An air valve that the wearer unscrews for cleaning needs a permanent, airtight home in the wall of a thigh socket, through a 26 mm hole in a flat place. Taking the wall's outer face as zero, the limb's space begins 9.5 mm inward; the valve has an M20 × 1 thread from 4.8 to 9 mm inward, a neck 21.8 mm across from 3.2 mm inward outward, with a sealing ring of 1.5 mm cord on a 19.6 mm groove at 1 mm inward, and a head 28 mm across whose underside comes to rest 1.5 mm outside the wall. The air pressure is slight, sweat is constant, and 4,000 are fitted a year.

The seat has to be glued in for good and threaded inside, so I want a plastic that adhesive grips and sweat does not harm: PVC, turned from bar.

The spigot is 25.8 mm across, which leaves a glue line of 0.1 mm in the hole, and it ends at 9 mm, short of the limb. A flange 30 mm across covers the hole's edge by 2 mm all round. With another 0.1 mm of glue beneath, its face lies 1.5 mm outside the wall, where the valve's head lands.

Inside, a smooth 22 mm bore runs down to 3.5 mm. There the ring has 1.2 mm of room for its 1.5 mm cord, a squeeze of a fifth. The bore's mouth is chamfered by 0.4 mm, so that the ring slides in uncut. Below it the M20 × 1 thread leaves 2.9 mm of wall.

The part in FreeCAD (millimetres):

```python
"""Valve seat."""

import FreeCAD as App
import Part
from FreeCAD import Vector

EDGE = 0.4
VALVE_THREAD = 20
VALVE_L = 9
VALVE_FLANGE = 1.5
VALVE_HOLE_D = 26
VALVE_BORE_R = 11
GLUE_LINE = 0.1
VALVE_SEAT_OUT = [(VALVE_HOLE_D / 2 - GLUE_LINE, -VALVE_L), (VALVE_HOLE_D / 2 - GLUE_LINE, GLUE_LINE), (15, GLUE_LINE), (15, VALVE_FLANGE)]
VALVE_SEAT_IN = [(VALVE_THREAD / 2, -VALVE_L), (VALVE_THREAD / 2, -3.5), (VALVE_BORE_R, -3.5), (VALVE_BORE_R, VALVE_FLANGE - EDGE), (VALVE_BORE_R + EDGE, VALVE_FLANGE)]


def half_section(outside, inside):
    """Half the section of a turned piece, from its outer and inner outlines."""
    points = [Vector(r, 0, z) for r, z in outside + inside[::-1]]
    return Part.Face(Part.makePolygon(points + points[:1]))


outside = VALVE_SEAT_OUT
inside = VALVE_SEAT_IN

piece = half_section(outside, inside).revolve(Vector(0, 0, 0), Vector(0, 0, 1), 360)

result = piece
Part.show(result)
```
